Hoses and cables follow the sliding mast of a reach truck on a folding arm of two links. This is the link nearer the mast.

Datum: elbow pin at (0, 0), in plan; heights from the floor.

- The mast pin is at (627, 48). Each pin is a 20 mm sleeve under the link, held by an M8 screw from below.
- The lines run lengthwise on top, centred on y = 24. Two saddles hold them, at x = 106 and x = 526, each by two M5 screws 29 mm either side of that line.
- The link's underside is at 203.5 mm. A cylinder passes below, its top at 195 mm; a plate lies above at 273 mm. The saddles with their screws stand 39 mm high.
- Load: the lines, and a hand leaning on mid-length, 100 N.
- It swings with every reach stroke. 120 a year.

Only 8.5 mm separates the link from the cylinder below, so sag decides the thickness. The pins are 629 mm apart. Under 100 N at the middle, a 76 mm wide strip of 7.94 mm plate sags 0.8 mm between them; a 3 mm strip would sag 14 mm and rub on the cylinder. The elbow has no rest of its own; it hangs on the two links. Should the mast pin hold this one alone, the 100 N would lower the elbow 3.9 mm, the plate's own 3.1 kg another 1.4 mm, the lines and saddles, some 0.5 kg, 0.2 mm, and 0.05 mm of play in the pin's 21.5 mm long bush 1.5 mm. That makes 7.0 mm at the far end and less over the cylinder, so the plate still clears it. Ribs below would use up the gap, and ribs on top would have to stop at the saddles, which are 72 mm wide, so the link stays a flat plate.

It is laser cut from S355, 655 × 76 mm. The width is centred on the lines and leaves 9 mm from each saddle screw's axis to the edge. The pins lie off that centreline, in two diagonally opposite corners, 14 mm from both edges. The corners are rounded at the same 14 mm about the pins, so they sweep no more room than needed.

All holes are tapped in the plate, so no nuts stand proud. The M8 threads have one diameter of engagement, enough for these light loads. Edges are broken by 0.3 mm to spare the hoses.

CAD program (OpenSCAD, mm):

```openscad
// Front link, drawn where it lies in the truck with the mast in: the elbow pin is at x = -276, y = 846.5, and z counts from the floor.

$fn = 96;

T8 = 7.94;
EDGE_BREAK = 0.3;  // on the cut edges of plates that a hand meets
BASE_Y = 1027;
REACH_OUT = 85;
BEAM_WAY_X = 375;
LOOP_X = -300;
ARM_INSET = 24;
ARM_LUG_L = 47.5;
LINK_W = 76;
ARM_T = 1.5;  // flange of the pin's bush, on which the link lies
FRONT_LANE = BASE_Y - REACH_OUT - ARM_LUG_L - ARM_INSET;
ARM_ELBOW = [LOOP_X + ARM_INSET, FRONT_LANE - ARM_INSET];
ARM_END = [BEAM_WAY_X - ARM_INSET, FRONT_LANE + ARM_INSET];
LINK_EDGE = LINK_W / 2 - ARM_INSET;
REAR_LINK_Z = 202;
FRONT_LINK_Z = REAR_LINK_Z + ARM_T;
SADDLE_BOLTS = [[0, -29], [0, 29]];
FRONT_SADDLES = [for (x = [-170, 250]) [x, FRONT_LANE]];
eps = 0.01;


// Through holes in a plate that lies on z = 0.
module holes(diameter, places) {
    for (p = places)
        translate([p[0], p[1], -eps])
            cylinder(d = diameter, h = T8 + 2 * eps);
}


// A rounded corner of the plate, broken on both faces.
module corner() {
    cylinder(r = LINK_EDGE - EDGE_BREAK, h = T8);
    translate([0, 0, EDGE_BREAK])
        cylinder(r = LINK_EDGE, h = T8 - 2 * EDGE_BREAK);
}


module link(z, corners, pins, saddles) {
    translate([0, 0, z])
        difference() {
            hull()
                for (c = corners)
                    translate(c) corner();
            holes(8, pins);
            holes(5, [for (saddle = saddles, bolt = SADDLE_BOLTS) saddle + bolt]);
        }
}


module front_link() {
    corners = [for (x = [ARM_ELBOW[0], ARM_END[0]], y = [ARM_ELBOW[1], ARM_END[1]]) [x, y, 0]];
    link(FRONT_LINK_Z, corners, [ARM_ELBOW, ARM_END], FRONT_SADDLES);
}


front_link();
```
